To carry a robot mower, the owner reaches under the rear lip of its top cover. This piece lines the hollow for the fingers and hides the inside. Heights are from the ground, x from the rear axle, forward. The lip's rim, 3 thick, reaches down to 264 and its outer edge lies at x = -110 in the middle; gloved fingers need 40 mm of height and 30 of depth beneath it. Ahead of the rim the cover is hollow: in the middle its underside rises from 268 to 275 at x = -75. The lip carries the 175 N, the lining only the fingers' push. The shell's opening bounds it: about 150 to each side at x = -46, 253 high, falling round the tail to x = -139, 207 high. Ahead of x = -46 the top cover's own wall continues; its inner face is about 140 to each side there. Two towers on the chassis lid end 205 high at x = -112, 50 to each side, and take 3.9 mm screws from below. Rain must run off rearward. 30,000 are needed yearly.

With only a finger's push to carry, a 2.5 mm ASA wall is enough, and moulding gives the free shape in one piece.

The section has three parts. A sill starts at the shell's edge and rises to a ridge, 10 mm higher in the middle, so rain drains toward the tail. Ahead of it lies a floor, 22 mm deep in the middle, and then a finger wall climbs into the hollow cover, to 276 in the middle. There the ridge at 219 leaves 45 mm of height, and at the height of the lip's rim the wall leaves 34 mm of depth, where the fingers hook in; at the wall's foot it is 18.

A finger wall that ended level with the rim wouldn't hide the inside: over it a slot would stay open under the hollow cover, 12 mm high in the middle and 7 at the ends. So its top follows the cover's underside, about 0.5 below it. At x = -46 this wall stands 9 mm inboard of the cover's at the floor and 25 at its top. A web closes that hole at each end, 2.4 mm thick at the floor and 1.4 at the top, so that it leaves the mould. Below the rim it reaches behind the end of the cover's wall; above, it stays inside the rim. The slits that remain round it are under 2 mm wide.

From each end the floor falls about 35 mm to the middle, so water runs there, partly along the finger wall. On a floor that was level from front to back, at 219 like the ridge, it would stand there. So the wall's foot lies 1 mm above the ridge all round, at 220 in the middle, and the water leaves over the ridge.

At x = -46 both ends are cut to a plane that leans 3 degrees, to meet the top cover's wall, which ends at the same slant. The mould's halves can shut on it without scraping.

Two bosses under the sill stand on the lid's towers and take the screws from below, so no screw shows in the hollow.

The model, in FreeCAD:

```python
"""Handle scoop."""

import math
import FreeCAD as App
import Part
from FreeCAD import Vector

THIN = 2.5
FINE_DRAFT = 0.6
SHUT_OFF = 3  # the lean of an upright edge along which the mould's halves shut on each other
FINE_R = 1
GAP = 0.3  # between covers
LARGE_PILOT, LARGE_BOSS = 3.1, 8.4  # for a thread-forming screw for plastics
LIP_Z = 264
# The foot lies 1 above the ridge, which drains the floor; the top follows the cover's underside
SCOOP_LINES = [  # under the top cover's tail: the edge at the shell, the ridge, the foot and the top of the finger wall
    ((60, 0, 250), (45, 0, 252), (35, 0, 253), (25, 0, 271)),
    ((50, 90, 250), (38, 80, 252), (28, 72, 253), (20, 66, 271)),
    ((10, 145, 252), (5, 135, 254), (2, 128, 255), (0, 122, 271)),
    ((-30, 150, 254), (-28, 142, 255), (-27, 134, 256), (-24, 126, 271)),
    ((-62, 148, 252), (-54, 138, 253), (-49, 130, 254), (-40, 119, 271.8)),
    ((-92, 137, 241), (-77, 126, 244), (-65, 117, 245), (-52, 108, 272.7)),
    ((-111, 117, 229), (-92, 108, 234), (-76, 100, 235), (-61, 94, 273.1)),
    ((-123, 91, 219), (-102, 84, 226), (-83, 78, 227), (-65, 73, 274.3)),
    ((-131, 62, 213), (-109, 57, 222), (-88, 53, 223), (-68, 49, 275.5)),
    ((-135, 31, 210), (-113, 28, 220), (-91, 26, 221), (-70, 25, 275.9)),
    ((-137, 0, 209), (-114, 0, 219), (-92, 0, 220), (-71, 0, 276)),
]
SCOOP_X = -46
WEB_FOOT, WEB_REACH = 253, 142  # the web at each end is rooted in the floor, and reaches behind the end of the cover's wall
WEB_ROOF = [(137.7, 263.6), (150, 263.6), (150, 280), (100, 280), (100, 271.1), (118, 271.1), (137.7, 266.4)]  # (y, z): room over it for the cover's rim and underside
SCOOP_POST, SCOOP_POST_Z = (-112, 50), 205


def lean(height, draft):
    """How far a drafted wall moves in over that height."""
    return abs(height) * math.tan(math.radians(draft))


def prism(points, way):
    """A closed polygon through points, drawn out along way."""
    return Part.Face(Part.makePolygon([*points, points[0]])).extrude(way)


def across(profile, y0=-300, y1=300):
    """A side profile of (x, z) corners, drawn out from y0 to y1."""
    return prism([Vector(x, y0, z) for x, z in profile], Vector(0, y1 - y0, 0))


def boss(at, tip, root):
    """A boss for a thread-forming screw, cored down to the wall that it stands on."""
    height, base = root - tip, Vector(*at, tip)
    grow = lean(height, FINE_DRAFT)
    post = Part.makeCone(LARGE_BOSS / 2, LARGE_BOSS / 2 + grow, height, base)
    return post.cut(Part.makeCone(LARGE_PILOT / 2, LARGE_PILOT / 2 - grow, height, base))


def normal_at(face, point):
    return face.normalAt(*face.Surface.parameter(point))


def up_to(feature, skin, start, way):
    """A boss or web, cut off inside the curved wall that a line from start meets."""
    line = Part.LineSegment(start, start + way * 100)
    hits = [(Vector(p.X, p.Y, p.Z), face) for face in skin.Faces for p in line.intersectCS(face.Surface)[0]]
    point, face = min(hits, key=lambda hit: (hit[0] - start).Length)
    normal = normal_at(face, point)
    normal = normal * math.copysign(1, normal.dot(way))
    return feature.cut(Part.makeCylinder(200, 200, point + normal * 1.3, normal))


def rounded(solid, r, least=35):
    """A body with a radius in its inside corners."""
    corners = []
    for edge in solid.Edges:
        faces = [face for face in solid.Faces if any(edge.isSame(e) for e in face.Edges)]
        if len(faces) == 2:
            point = edge.valueAt(edge.getParameterByLength(edge.Length / 2))
            a, b = [normal_at(face, point) for face in faces]
            if math.degrees(a.getAngle(b)) > least and solid.isInside(point + (a - b).normalize() * 0.1, 1e-6, False):
                corners.append(edge)
    return solid.makeFillet(r, corners)


def spline(points, knots, first, last):
    """A cubic spline that passes points at those knots, with the given derivatives at its ends."""
    steps = [b - a for a, b in zip(knots, knots[1:])]
    rates = [(b - a) / step for a, b, step in zip(points, points[1:], steps)]
    # The derivatives at the inner points make the curvature continuous
    terms = [(first, 0.0)]
    for i in range(1, len(steps)):
        h, g = steps[i - 1], steps[i]
        d, c = terms[-1]
        pivot = 2 * (h + g) - g * c
        terms.append((((rates[i - 1] * g + rates[i] * h) * 3 - d * g) / pivot, h / pivot))
    ways = [last]
    for d, c in reversed(terms):
        ways = [d - ways[0] * c, *ways]
    poles = [points[0], points[0] + first * (steps[0] / 3)]
    for i in range(1, len(steps)):
        h, g = steps[i - 1], steps[i]
        a = points[i - 1] + ways[i - 1] * (h / 3)
        b = points[i] - ways[i] * (h / 3)
        poles.append(a + (b - a) * ((h + g) / h))
    poles += [points[-1] - last * (steps[-1] / 3), points[-1]]
    curve = Part.BSplineCurve()
    curve.buildFromPolesMultsKnots(poles, [4] + [1] * (len(knots) - 2) + [4], knots, False, 3)
    return curve.toShape()


def loops(lines, spacing):
    """The left halves of closed curves through character lines, from nose to tail, in lengths of five stations."""
    steps = [math.dist(a, b) for a, b in zip(spacing, spacing[1:])]
    steps, rings = [*reversed(steps), *steps], []
    knots = [0.0]
    for step in steps:
        knots.append(knots[-1] + step)
    for line in lines:
        p = [Vector(x, -y, z) for x, y, z in line[:0:-1]] + [Vector(*point) for point in line]
        rates = [(b - a) / step for a, b, step in zip(p, p[1:], steps)]
        ways = [(rates[k - 1] * steps[k] + rates[k] * steps[k - 1]) / (steps[k] + steps[k - 1]) for k in [*range(len(steps)), 0]]
        rings.append([spline(p[k:k + 6], knots[k:k + 6], ways[k], ways[k + 5]) for k in range(len(steps) // 2, len(steps), 5)])
    return rings


def strips(rings):
    """Faces that run straight from each ring of edges to the next."""
    return [Part.makeRuledSurface(a, b) for first, second in zip(rings, rings[1:]) for a, b in zip(first, second)]


def sewn(faces):
    shell = Part.makeCompound(faces)
    shell.sewShape()
    return Part.makeSolid(shell.Shells[0])


def direction(line, k):
    """The way along a half outline at its point k."""
    if line[k].y == 0:
        return Vector(0, 1 if k == 0 else -1, 0)
    return (line[k + 1] - line[k]).normalize() + (line[k] - line[k - 1]).normalize()


def inward(lines, wall):
    """The character lines of a skin's inner face, one wall in. The first and last stay level."""
    grid, moved = [[Vector(*p) for p in line] for line in lines], []
    for j, line in enumerate(grid):
        row = []
        for k, point in enumerate(line):
            along = direction(line, k)
            ways = [grid[i + 1][k] - grid[i][k] for i in (j - 1, j) if 0 <= i < len(grid) - 1]
            a, b = [way.cross(along).normalize() for way in (ways[0], ways[-1])]
            step = (a + b) * (wall / (1 + a.dot(b)))
            row.append((point.x + step.x, point.y and point.y + step.y, point.z + step.z * (len(ways) - 1)))
        moved.append(row)
    return moved


def shifted(plan, inset):
    """A half outline at its own heights, moved in by inset."""
    points, row = [Vector(x, y, 0) for x, y, z in plan], []
    for k, point in enumerate(points):
        step = Vector(0, 0, 1).cross(direction(points, k)).normalize() * inset
        row.append((point.x + step.x, point.y and point.y + step.y, plan[k][2]))
    return row


def sheet(lines, wall, spacing, foot):
    """The left half of a wall behind character lines, closed at y = 0; its inner face ends at foot."""
    beyond = [tuple(Vector(*b) * 2 - Vector(*a)) for a, b in zip(*lines[-2:])]
    inner = inward([*lines, beyond], wall)[1:-1]
    around = [*lines, *inner[::-1], foot, lines[0]]
    ends = [Part.Face(Part.makePolygon([Vector(*line[k]) for line in around])) for k in (0, -1)]
    return sewn(strips(loops(around, spacing)) + ends)


def scoop_end(foot, top):
    """The side profile of the seam between the scoop and the top cover's wall, carried on above the lip's rim."""
    return [(SCOOP_X - lean(top - LIP_Z, SHUT_OFF), top), (SCOOP_X + lean(LIP_Z - foot, SHUT_OFF), foot)]


def end_web():
    """Just behind the scoop's end, it closes the hollow between the finger wall and the top cover's wall."""
    (top_x, top), (foot_x, foot) = [(x - GAP, z) for x, z in scoop_end(WEB_FOOT, LIP_Z + 10)]
    back = foot_x - THIN
    web = across([(back + lean(top - foot, FINE_DRAFT), top), (back, foot), (foot_x, foot), (top_x, top)], 105, WEB_REACH)
    return web.cut(prism([Vector(-60, y, z) for y, z in WEB_ROOF], Vector(30, 0, 0)))


lines = [list(line) for line in zip(*SCOOP_LINES)]
skin = sheet(lines, THIN, lines[0], [(x, y, z - THIN) for x, y, z in shifted(lines[0], 0.6)])
half = skin.cut(across([*scoop_end(150, 300), (200, 150), (200, 300)])).Solids[0]
half = rounded(half, FINE_R)
web = up_to(end_web(), skin, Vector(SCOOP_X - 1, 135, LIP_Z - 2), Vector(0, -1, 0))
post = up_to(boss(SCOOP_POST, SCOOP_POST_Z, 230), skin, Vector(*SCOOP_POST, SCOOP_POST_Z), Vector(0, 0, 1))
half = half.fuse(web).fuse(post)

result = half.fuse(half.mirror(Vector(0, 0, 0), Vector(0, 1, 0)))
Part.show(result)
```
